- Carries a driven wheel 78 mm off the parallel axis about which it swings.
- Wheel side: axle end, 39.98 mm across, six M4 threads on a 31 mm circle, one 4 mm dowel standing out 7 mm on the side away from the pivot. A 43 mm spacer round the axle bears on the arm 2 mm nearer the wheel than the axle's end.
- Body side: reducer output, 54 mm across, its face 10 mm from the plane of the axle's end. Six M4 threads and two 4 mm dowels, 6 mm proud, on 40 mm; it can be set at any angle.
- In the output's middle, a cable tube's flange, 30 x 1 mm, under an O-ring squeezed to 1.2 mm.
- A 4.6 mm cable runs from there to a plug, 18 x 8 mm, behind the axle's end.
- A cover disc takes M3 screws at 38, ±27 and -65, 0 mm from the wheel axis, pivot side positive.
- Kerb load: 1,550 N in the wheel's middle plane, 27 mm beyond the axle's end.
- 160 a year; road splash.

Two round seats facing opposite ways, 78 mm apart, call for a milled plate: 6061, painted with seats and threads masked.

The thickness is 14 mm. The two mating faces lie 10 mm apart, and each part sinks 2 mm into its pilot. The cable lies in a groove 8 x 8 mm on the wheel's side, and the tube's flange has a recess 4.2 mm deep from the other. That leaves 1.8 mm between them.

I turn the output's screws by 30°, so none stands in the groove. The pilots centre, and the dowels sit in radial slots 4.06 mm wide, so they take torque without fighting the pilots.

With the arm hanging straight down, the kerb bends it by 1,550 N × 32 mm = 50 N m. Across the first two output screws the section has about 1,800 mm³, so 28 MPa. A tab 70 mm wide reaches back for the disc's third screw.

CAD program (CadQuery, mm):

```python
"""Arm. x runs from the wheel's axis toward the pivot, z from the wheel's middle plane away from the body; the axle's end lies at z = -27."""

from math import sqrt
import cadquery as cq

ECCENTRIC = 78
ARM_Z, ARM_T, ARM_HUB_R, ARM_END_R, ARM_TAB, ARM_TAB_W = -25, 14, 50, 38, 82, 70
HUB_BEARING = (40, 52, 7)
AXLE_PCD = 31
PLUG_SEAT = (18, 8)
INNER_DISC_SCREWS = [(-65, 0), (38, -27), (38, 27)]
PILOT, CABLE_GROOVE, GROOVE_X = 2, (8, 8), (0, ECCENTRIC)  # depth of the pilots; width, depth and ends of the arm's groove
LEAD_IN = 0.5
PILOT_PLAY = 0.02
ARM_TAP = 7
DOWEL_SLOT, OUTPUT_SLOT_DEPTH, AXLE_SLOT_DEPTH = (5, 4.06), 6.5, 7.5  # where a pilot centres, the dowels stand in radial slots and only take torque
OUTPUT_D = 54
OUTPUT_PCD = 40
TUBE_MOUTH = 14
TUBE_FLANGE = (30, 1)
TUBE_RING_GAP = 1.2
PITCH = {3: 0.5, 4: 0.7, 5: 0.8, 6: 1}
CLEAR = {3: 3.4, 4: 4.5, 5: 5.5, 6: 6.6}
COUNTERBORE = {4: (8, 4.5), 6: (11, 5)}


def pilot(d, spot, mouth, depth):
    """A shallow seat with its lead-in."""
    lead = LEAD_IN * depth / abs(depth)
    return (
        cq.Workplane("XZ", origin=(*spot, mouth))
        .polyline([(0, 0), (d / 2 + LEAD_IN, 0), (d / 2, lead), (d / 2, depth), (0, depth)])
        .close()
        .revolve(360, (0, 0, 0), (0, 1, 0))
    )


FLANGE_SEAT_D, FLANGE_SEAT_DEPTH = TUBE_FLANGE[0] + 0.4, TUBE_FLANGE[1] + TUBE_RING_GAP  # an O-ring in it clamps the cable tube's flange on the reducer's output

inner = ARM_Z - ARM_T
lean_sin = (ARM_HUB_R - ARM_END_R) / ECCENTRIC
lean_cos = sqrt(1 - lean_sin ** 2)
hub_x, hub_y = ARM_HUB_R * lean_sin, ARM_HUB_R * lean_cos
end_x, end_y = ECCENTRIC + ARM_END_R * lean_sin, ARM_END_R * lean_cos
tab_y = ARM_TAB_W / 2
tab_x = -sqrt(ARM_HUB_R ** 2 - tab_y ** 2)  # where the tab meets the hub

top = cq.Workplane("XY", origin=(0, 0, ARM_Z))
top_output = cq.Workplane("XY", origin=(ECCENTRIC, 0, ARM_Z))
underside = cq.Workplane(cq.Plane(origin=(0, 0, inner), xDir=(1, 0, 0), normal=(0, 0, -1)))

arm = (
    cq.Workplane("XY", origin=(0, 0, inner))
    .moveTo(-ARM_TAB, -tab_y)
    .lineTo(tab_x, -tab_y)
    .threePointArc((0, -ARM_HUB_R), (hub_x, -hub_y))
    .lineTo(end_x, -end_y)
    .threePointArc((ECCENTRIC + ARM_END_R, 0), (end_x, end_y))
    .lineTo(hub_x, hub_y)
    .threePointArc((0, ARM_HUB_R), (tab_x, tab_y))
    .lineTo(-ARM_TAB, tab_y)
    .close()
    .extrude(ARM_T)
    .edges("|Z")
    .filter(lambda e: e.Center().x < 0)
    .fillet(6)
)

# cable groove
arm = (
    arm.copyWorkplane(top)
    .center(sum(GROOVE_X) / 2, 0)
    .slot2D(GROOVE_X[1] - GROOVE_X[0] + CABLE_GROOVE[0], CABLE_GROOVE[0])
    .cutBlind(-CABLE_GROOVE[1])
)

arm = arm.cut(pilot(HUB_BEARING[0], (0, 0), ARM_Z, -PILOT))
arm = arm.cut(pilot(OUTPUT_D + PILOT_PLAY, (ECCENTRIC, 0), inner, PILOT))

arm = arm.copyWorkplane(top_output).hole(TUBE_MOUTH)
arm = arm.copyWorkplane(underside).pushPoints([(ECCENTRIC, 0)]).hole(FLANGE_SEAT_D, PILOT + FLANGE_SEAT_DEPTH)
arm = arm.copyWorkplane(top).hole(PLUG_SEAT[0], PILOT + PLUG_SEAT[1])

# dowel slots
arm = arm.cut(
    cq.Workplane("XY", origin=(ECCENTRIC, 0, inner + PILOT))
    .polarArray(OUTPUT_PCD / 2, 120, 360, 2)
    .slot2D(*DOWEL_SLOT)
    .extrude(OUTPUT_SLOT_DEPTH)
)
arm = arm.cut(
    cq.Workplane("XY", origin=(-AXLE_PCD / 2, 0, ARM_Z - PILOT))
    .slot2D(*DOWEL_SLOT)
    .extrude(-AXLE_SLOT_DEPTH)
)

# screws of the output and of the axle
arm = arm.copyWorkplane(top_output).polarArray(OUTPUT_PCD / 2, 30, 360, 6).cboreHole(CLEAR[4], *COUNTERBORE[4])
arm = arm.copyWorkplane(underside).polarArray(AXLE_PCD / 2, 30, 360, 6).cboreHole(CLEAR[4], *COUNTERBORE[4])

# blind threads, with the core drilled three pitches further
arm = arm.copyWorkplane(top).pushPoints(INNER_DISC_SCREWS).hole(3, ARM_TAP)
arm = arm.copyWorkplane(top).pushPoints(INNER_DISC_SCREWS).hole(3 - PITCH[3], ARM_TAP + 3 * PITCH[3])

result = arm
```
